One conductor takes each pole of our tap-off box from the plug to the breaker (the neutral to a bar with an M10 bolt instead): 400 A continuous, air at 50 °C, 6.8 kV impulse. Four poles stand above each other at 45 mm pitch and use the same part, so we need 8,000 a year.

Measure from the pole's middle and the outside of the box's back. Two contact jaws, 30 mm wide, have flat, level tails 6 mm apart, from 28 to 52 mm in front, with an M8 bolt at 40 mm. The breaker's M10 pad lies 67.5 mm right and 26 above, its face 75 mm in front. It sits in a recess 33 mm wide that ends 16.5 mm right of the screw. A plastic boss, also 75 mm in front, stands 24 mm left and 23.5 above and takes a 4.8 mm screw.

The breaker slides in from the right, behind the conductor, and the pole must stay in place while it is out.

The current has to leave level jaws and arrive at a pad that is higher, further right and faces forward. A flat copper blank with one bend does that without a joint. I laser it from 6 mm ETP copper and bend it with a 7.5 mm inside radius, more than its thickness, so that it does not crack.

The tang and the pad end are 30 mm wide: 400 / (30 x 6) = 2.2 A/mm². Under the next pole's bend the bar narrows to 25 mm, which gives 2.7 A/mm² and 7.4 mm of air. At full width only 2.8 mm would remain. The usual tables ask for 5.5 mm at 6 kV and 8 at 8 kV, so the impulse is still to be tested.

The bar runs on to the left, where a screw in the boss holds the pole when the breaker is out. The pad end leaves 1.5 mm above, below and at its tip in the recess. Joints are tinned; the rest is epoxy coated.

The model, in CadQuery:

```python
"""Link. A tang between the jaws, bent up into a bar that lies on the breaker's pad. It is lower under the next link's bend."""

import cadquery as cq

KNOB_X = -117
BAR_W = 30
BAR_T = 6
BAR_BEND = 7.5
BAR_HOLE = 11
NECK = 25
PAD_H = 25
PAD_SPAN = 227
SEAT = 50
PAD = SEAT + PAD_H
SUPPLY_X = KNOB_X - PAD_SPAN / 2
LINK_RISE = 26
PLUG_X = -298
BOSS_X = -24
BOSS_Z = LINK_RISE - (BAR_W - NECK) / 2
JAW_BOLT = 40
JAW_LAP = 12


def holes(plane, d, places, reach=12):
    return plane.pushPoints(places).circle(d / 2).extrude(reach, both=True)


foot, pad, half = LINK_RISE - BAR_W / 2, SUPPLY_X - PLUG_X, BAR_W / 2
bend_y, bend_z = BAR_BEND - PAD, BAR_BEND + BAR_T / 2

tang = (
    cq.Workplane("YZ")
    .moveTo(-PAD - BAR_T, foot)
    .lineTo(-PAD - BAR_T, bend_z)
    .tangentArcPoint((bend_y, -BAR_T / 2), relative=False)
    .lineTo(JAW_LAP - JAW_BOLT, -BAR_T / 2)
    .lineTo(JAW_LAP - JAW_BOLT, BAR_T / 2)
    .lineTo(bend_y, BAR_T / 2)
    .tangentArcPoint((-PAD, bend_z), relative=False)
    .lineTo(-PAD, foot)
    .close()
    .extrude(half, both=True)
)

pad_plane = cq.Workplane("XZ", origin=(0, -PAD, 0))
bar = (
    pad_plane
    .polyline([
        (BOSS_X - 8, foot),
        (pad + half, foot),
        (pad + half, foot + BAR_W),
        (half + 10, foot + BAR_W),
        (half + 5, foot + NECK),
        (BOSS_X - 8, foot + NECK),
    ])
    .close()
    .extrude(BAR_T)
    .edges("|Y")
    .edges("<X or >X")
    .fillet(3)
)

result = (
    tang.union(bar)
    .cut(holes(cq.Workplane("XY"), 8.5, [(0, -JAW_BOLT)]))
    .cut(holes(cq.Workplane("XZ", origin=(0, -PAD, 0)), 5.5, [(BOSS_X, BOSS_Z)]))
    .cut(holes(cq.Workplane("XZ", origin=(0, -PAD, 0)), BAR_HOLE, [(pad, LINK_RISE)]))
)
```
